Design the hold-down for a 90 mm battery tube on an underwater vehicle; two are used on each, 80 a year. The tube lies in a saddle 16 mm wide, whose flat tops are 8 mm below the tube's axis and reach 65 mm out, with an M5 thread 57 mm either side of the axis. On the centre line another part begins 49 mm above the axis, and the head of a cable tie, 48 mm above it, reaches just over the edge of one hold-down. Crews change the battery on deck by slackening the screws and sliding the tube out lengthwise, and must not have to take the hold-down off. The loaded tube is 2.45 kg and sees 5 g, which is 120 N. Its middle lies between the hold-downs, 65 mm from one and 25 mm from the other, so up to 120 x 65 / 90 = 87 N lifts a hold-down, in sea water and spray.

Slackened screws must free the tube, but tightened ones must grip it. The bow is therefore rolled to 91 mm inside, with its centre 0.5 mm low: the crown touches the 90 mm tube while the sides stand off by about 0.5 mm. The ears stop 1 mm above the saddle, so the screws press the crown down before the ears reach the saddle.

It is a 16 mm strip of 2 mm 5052-H32, cut by laser, bent at the ears and rolled. This alloy bends at an inside radius of 2 mm and is anodised for the sea. The crown's top is 47 mm above the axis, 2 mm under the part above and 1 mm under the tie's head; to free the tube it need rise only 0.5 mm.

Each ear takes up to 43.5 N of the lift at about 10.5 mm from the leg: 457 / (16 x 2² / 6) = 43 MPa. The screws can bend the ears far more: at the alloy's yield, about 190 MPa, each pulls 190 x 10.7 / 10.5 = 193 N, which an M5 passes at some 0.2 N m. So tighten only until the tube is held, with a gap still under the ears; driven down to the saddle, they can take a set. Holes of 5.5 mm sit far enough out for a button head to clear the bend.

The model, in FreeCAD:

```python
"""Battery strap."""

import FreeCAD as App
import Part
from FreeCAD import Vector
import math

CLEAR = {2: 2.4, 2.5: 2.9, 3: 3.4, 4: 4.5, 5: 5.5, 8: 9}
SIDES = (1, -1)  # port, starboard
BATTERY_D = 90
BATTERY_PLAY = 1
STRAP_T = 2
STRAP_DROP = 7
STRAP_HOLE = 12
STRAP_EAR = 20
STRAP_W = 16

d = BATTERY_D
width = STRAP_W
play = BATTERY_PLAY

r, t, ear, end, centre = (d + play) / 2, STRAP_T, -STRAP_DROP, d / 2 + STRAP_EAR, -play / 2
z = -width / 2

# Both radii of each bend have one centre
bend_x, bend_y = r + 2 * t, ear + 2 * t
k = math.sqrt(0.5)


def line(a, b):
    """A straight edge between two points (x, y) of the profile."""
    return Part.LineSegment(Vector(*a, z), Vector(*b, z)).toShape()


def arc(a, b, c):
    """An arc through three points (x, y) of the profile."""
    return Part.Arc(Vector(*a, z), Vector(*b, z), Vector(*c, z)).toShape()


def leg(s, radius):
    """The edges down a leg, round its bend and out to the end of the ear."""
    x, y = bend_x - radius, bend_y - radius
    return [
        line((s * x, centre), (s * x, bend_y)),
        arc((s * x, bend_y), (s * (bend_x - k * radius), bend_y - k * radius), (s * bend_x, y)),
        line((s * bend_x, y), (s * end, y)),
    ]


# Round the profile: over the outside, back along the inside
edges = [arc((r + t, centre), (0, centre + r + t), (-r - t, centre))]
edges += leg(-1, t)
edges.append(line((-end, ear + t), (-end, ear)))
edges += reversed(leg(-1, 2 * t))
edges.append(arc((-r, centre), (0, centre + r), (r, centre)))
edges += leg(1, 2 * t)
edges.append(line((end, ear), (end, ear + t)))
edges += reversed(leg(1, t))

profile = Part.Face(Part.Wire(edges))
band = profile.extrude(Vector(0, 0, width))

for s in SIDES:
    hole = Part.makeCylinder(CLEAR[5] / 2, t, Vector(s * (d / 2 + STRAP_HOLE), ear, 0), Vector(0, 1, 0))
    band = band.cut(hole)

result = band
Part.show(result)
```
